- A grip by which finger and thumb twirl a pair of 150 mm dividers.
- It is carried by the crown of a curved spring: hardened strip 0.9 mm thick and 10 mm wide, with an outside radius of 11.6 mm.
- Datum: the middle of the crown's outer face. An oblong slot goes through there, 2.9 mm round the curve and 1.9 mm across the strip.
- Loads: 0.1 N·m of twist about the grip's axis and 20 N of push toward the spring.
- It may not turn, rock or work loose.
- Room: 35 mm outward from the datum, and 10 mm inside the spring.
- Oily or damp fingers.
- Quantity: 10,000 a year.

A round pin in a round hole would hold the twist only by friction, so the spigot is oblong and fills the slot. Even a round 1.9 mm pin would see only 16 × 100/(π × 1.9³) = 74 MPa at 0.1 N·m, and the spigot is larger.

The shoulder is a saddle cut to the spring's 11.6 mm radius. It bears along the curve, takes the push and stops the grip rocking. Inside the spring the spigot is peened to a head 3.4 mm across and 0.7 mm high, wider than the slot both ways.

The grip is 5.5 mm in diameter and 16 mm long, with a neck that narrows to 4 mm at the spring. The cylinder is knurled for oily fingers and its end is chamfered.

Brass C260 is ductile enough to peen and does not rust. It is turned and knurled, then spigot and saddle are milled.

The model, in CadQuery:

```python
"""Handle. The bow's crown is at z = 0. The shoulder is a saddle on it, and the peened head lies against its inside."""

import cadquery as cq

BOW_R = 10.7
BOW_T = 0.9
CROWN_SLOT = (2.9, 1.9)             # oblong and filled by the peened spigot, so that the handle turns the bow
PEEN_D, PEEN_H = 3.4, 0.7
HANDLE_D, HANDLE_L, NECK_D, NECK_L, HANDLE_CHAMFER = 5.5, 16, 4, 3.5, 0.6
CROWN_R = BOW_R + BOW_T

handle = (
    cq.Workplane("XZ")
    .polyline([
        (0, -BOW_T / 2),
        (NECK_D / 2, -BOW_T / 2),
        (NECK_D / 2, 0),
        (HANDLE_D / 2, NECK_L),
        (HANDLE_D / 2, HANDLE_L - HANDLE_CHAMFER),  # knurled
        (HANDLE_D / 2 - HANDLE_CHAMFER, HANDLE_L),
        (0, HANDLE_L),
    ])
    .close()
    .revolve(360, (0, 0, 0), (0, 1, 0))
)
peen = (
    cq.Workplane("XY", origin=(0, 0, -BOW_T - PEEN_H))
    .circle(PEEN_D / 2)
    .extrude(PEEN_H)
    .faces("<Z")
    .edges()
    .fillet(PEEN_H - 0.2)
)
bow = (
    cq.Workplane("YZ")
    .center(0, -CROWN_R)
    .circle(CROWN_R)
    .circle(BOW_R)
    .extrude(HANDLE_D, both=True)
)
spigot = cq.Workplane("XY").slot2D(*CROWN_SLOT, angle=90).extrude(-BOW_T - PEEN_H / 4)

result = handle.union(peen).cut(bow).union(spigot)
```
